A robot's welded steel stand has four legs of 120 mm square tube with 6 mm walls, and each needs a foot that spreads its load on a concrete floor and takes M20 floor anchors. The robot's hardest braking tilts the stand with 15,000 N m at the floor; across the diagonal, with opposite legs 594 mm apart, that pulls or pushes one leg with 25 kN. The hall is dry, and 1,600 feet are needed a year.

A flat plate does this job, so I cut it by laser from 20 mm S235, which welds to the leg without trouble. It is 220 mm square with 15 mm corner radii.

Four 22 mm holes for the anchors stand 84 mm from the middle both ways, on the diagonals. There they are 39 mm from the leg's rounded corner, which leaves room for the weld, a washer and a socket, and 15 mm of plate remains outside each hole.

With 25 kN shared by four anchors, the plate bends at the leg's corner with 6,250 N × 39 mm. Over a 151 mm wide section that is about 24 MPa. Strength would allow a thinner plate; the thickness is there for stiffness, because any tilt at the floor is multiplied at the end of a long arm.

The part in build123d (millimetres):

```python
"""Pedestal foot, a flat plate."""

import math
from collections import namedtuple
from functools import cache
from build123d import *

Metric = namedtuple("Metric", "pitch clear head key sink")
METRIC = {3: Metric(0.5, 3.4, 5.5, 2.5, 6.5), 4: Metric(0.7, 4.5, 7, 3, 8), 5: Metric(0.8, 5.5, 8.5, 4, 10),
          6: Metric(1, 6.6, 10, 5, 11), 8: Metric(1.25, 9, 13, 6, 15), 10: Metric(1.5, 11, 16, 8, 18),
          12: Metric(1.75, 13.5, 18, 10, 20), 16: Metric(2, 18, 24, 14, 26), 20: Metric(2.5, 22, 30, 17, 33)}
DRILL_POINT, HSS_POINT = 140, 118
AXES = {"X": Vector(1, 0, 0), "Y": Vector(0, 1, 0), "Z": Vector(0, 0, 1)}
WAYS = {sign + name: axis * (1 if sign == "+" else -1) for name, axis in AXES.items() for sign in "+-"}
ADD = Mode.ADD
CUT = Mode.SUBTRACT
Drilled = namedtuple("Drilled", "at way d depth tap tap_depth sink sink_depth reamed pitch point", defaults=(0, 0, 0, 0, False, 0, DRILL_POINT))


def point(axis, level, u, v):
    """The point (u, v) of the plane square to an axis: (y, z), (x, z) or (x, y)."""
    return Vector(*{"X": (level, u, v), "Y": (u, level, v), "Z": (u, v, level)}[axis[-1]])


def grid(us, vs):
    return [(u, v) for u in us for v in vs]


def oblong(u0, u1, v0, v1, radius=0):
    return [(u0, v0, radius), (u1, v0, radius), (u1, v1, radius), (u0, v1, radius)]


def clear(m, depth, way, level, spots, sunk=0):
    return [Drilled(point(way, level, *p), WAYS[way], METRIC[m].clear, depth + 0.5, sink=METRIC[m].sink if sunk else 0, sink_depth=sunk) for p in spots]


Sheet = namedtuple("Sheet", "outline axis start end bent holes windows", defaults=(0, (), ()))
SOLE = 220
SOLE_T = 20
PEDESTAL_FOOT = Sheet(oblong(-SOLE / 2, SOLE / 2, -SOLE / 2, SOLE / 2, 15), "Z", 0, SOLE_T, holes=clear(20, SOLE_T, "+Z", SOLE_T, grid((-84, 84), (-84, 84))))


def square_to(axis, level):
    return {"X": Plane.YZ.offset(level), "Y": Plane.XZ.offset(-level), "Z": Plane.XY.offset(level)}[axis[-1]]


def figure(outline):
    """A sketch from a circle (u, v, d) or from corners (u, v), each with its radius if it is rounded."""
    if not isinstance(outline, (tuple, list)):
        return outline
    if isinstance(outline, tuple):
        return Face(Wire.make_circle(outline[2] / 2, Plane((*outline[:2], 0))))
    corners = [p[:2] for p in outline]
    area = sum(a[0] * b[1] - a[1] * b[0] for a, b in zip(corners, corners[1:] + corners[:1]))
    face = Face(Wire.make_polygon(corners[::1 if area > 0 else -1]))
    for u, v, radius in (p for p in outline if len(p) > 2 and p[2]):
        face = face.fillet_2d(radius, [min(face.vertices(), key=lambda c: math.dist((c.X, c.Y), (u, v)))])
    return face


def prism(outline, axis, start, end, mode=ADD, edge=0, draft=0):
    """Extrudes an outline along an axis; edge rounds both rims, or each by its own radius."""
    plane, way = square_to(axis, start), AXES[axis[-1]] * math.copysign(1, end - start)
    if not (edge or draft):
        return extrude(plane * figure(outline), abs(end - start), dir=way, mode=mode)
    with BuildPart() as feature:
        extrude(figure(outline), abs(end - start), dir=AXES["Z"], taper=draft)
        for rim, radius in zip((0, -1), edge if isinstance(edge, tuple) else (edge, edge)):
            if radius:
                fillet(feature.faces().sort_by(Axis.Z)[rim].edges(), radius)
    solid = plane * (feature.solid() if way == plane.z_dir else feature.solid().mirror(Plane.XY))
    return solid if mode == Mode.PRIVATE else add(solid, mode=mode)


def turned(profile, axis="Z", mode=ADD):
    """Revolves a profile of (radius, place along the axis)."""
    plane = {"Z": Plane.XZ, "X": Plane.YX, "Y": Plane.XY}[axis]
    revolve(plane * figure(profile), Axis((0, 0, 0), AXES[axis]), mode=mode)


@cache
def drill_cutter(d, depth, wide, deep, angle):
    mouth = [(wide / 2, 0), (wide / 2, -deep), (d / 2, -deep)] if wide else [(d / 2, 0)]
    tip = depth + d / 2 / math.tan(math.radians((angle if depth < 100 else HSS_POINT) / 2))
    with BuildPart() as cutter:
        turned([(0, 0), *mouth, (d / 2, -depth), (0, -tip)])
    return cutter.part


def drill(*patterns):
    """Cuts holes, with their threads at the major diameter and the drill's point."""
    add([Plane(h.at, z_dir=h.way).location * drill_cutter(h.d, h.depth, h.tap or h.sink, h.tap_depth or h.sink_depth, h.point)
         for holes in patterns for h in holes], mode=CUT)


def folded(path, thickness):
    """The section of a strip that is bent along the middle line path; its inside radius is 1.5 thicknesses."""
    line = [Vector(*p) for p in path]
    runs = [(b - a).normalized() for a, b in zip(line, line[1:])]
    sides = {1: [], -1: []}
    for p, a, b in zip(line, runs[:1] + runs, runs + runs[-1:]):
        mitre = Vector(-a.Y - b.Y, a.X + b.X) / (1 + a.dot(b)) * thickness / 2
        for side, corners in sides.items():
            turn, q = side * a.cross(b).Z, p + mitre * side
            corners.append((q.X, q.Y, 0 if abs(turn) < 1e-6 else thickness * (1.5 if turn > 0 else 2.5)))
    return sides[1] + sides[-1][::-1]


sheet = PEDESTAL_FOOT

with BuildPart() as piece:
    prism(folded(sheet.outline, sheet.bent) if sheet.bent else sheet.outline, sheet.axis, sheet.start, sheet.end)
    for window in sheet.windows:
        prism(window, sheet.axis, sheet.start, sheet.end, CUT)
    if sheet.holes:
        drill(sheet.holes)

result = piece.part
```
